A treadmill's incline frame has two side plates joined by a beam, which an actuator lifts. Datum: the machine's middle, and the actuator's upper pin.

- Side plates: inner faces 339 mm left and right of the middle; the beam is welded between them.
- Actuator lugs are welded to the beam 90 mm right of the middle. The push is up to 8 kN, upward and forward, repeated with every running step.
- The far plate gets its share partly as twist in the beam, about 420 Nm.
- Plates for motor and controller are welded underneath, their top faces 101 mm below the pin.
- The controller's base ends 26 mm ahead of the pin; the beam lies in front of it.
- A plastic pan hangs from the underside by two M4 screws, 280 mm left and 150 mm right of the middle, 55 mm ahead of the pin.
- 10,000 a year.

Bending and twist come together, so I want a closed section. An open channel of the same size would wind up and let one side of the deck lag.

With the push 90 mm off centre, the bending moment is 8 kN x 249 x 429/678 = 1260 Nm. The push runs diagonally to the faces, so a 50.8 mm square tube with a 4.76 mm wall sees about 140 MPa at its corners. The 420 Nm of twist adds about 21 MPa of shear. S355 keeps this well below yield; the welds' life under the repeated load needs a test.

The flat faces suit the lugs and the plates underneath. Centred 55 mm ahead of the pin, the tube passes the controller's base by almost 4 mm.

The wall is also thick enough to tap: M4 gets nearly seven threads in 4.76 mm, so the pan needs no weld nuts. The tube is sawn square, drilled and tapped in a jig, then welded and powder coated with the threads masked.

The model, in FreeCAD:

```python
"""Beam, from its own centre, on the machine's middle, 55 mm ahead of the actuator's upper pin and 75.6 mm below it.

X points right, Y ahead and Z up.
"""

import FreeCAD as App
import Part
from FreeCAD import Vector

HEAVY = 6.35
DECK_BOX = dict(w=50.8, h=25.4, wall=2, r=4)
INCLINE_BOX = dict(w=50.8, h=50.8, wall=4.76, r=7)
DECK_IN = 320
DECK_X = DECK_IN + DECK_BOX["h"] / 2
HANGER_X = DECK_X - HEAVY / 2
CHEEK_X = HANGER_X + HEAVY + 3.3
PAN_SCREWS = [(-280, 0), (150, 0)]


def rounded_bar(w, h, r, start, end):
    """A solid bar along X, its long edges rounded."""
    bar = Part.makeBox(end - start, w, h, Vector(start, -w / 2, -h / 2))
    long_edges = [e for e in bar.Edges if abs(e.tangentAt(e.FirstParameter).x) > 0.9]
    return bar.makeFillet(r, long_edges)


def length(stock, start, end):
    """A length of box stock along X."""
    w, h, wall, r = stock["w"], stock["h"], stock["wall"], stock["r"]
    outer = rounded_bar(w, h, r, start, end)
    inner = rounded_bar(w - 2 * wall, h - 2 * wall, r - wall, start, end)
    return outer.cut(inner)


tube = length(INCLINE_BOX, -CHEEK_X, CHEEK_X)
holes = [
    Part.makeCylinder(4 / 2, 6, Vector(x, y, -INCLINE_BOX["h"] / 2))
    for x, y in PAN_SCREWS
]

result = tube.cut(holes)
Part.show(result)
```
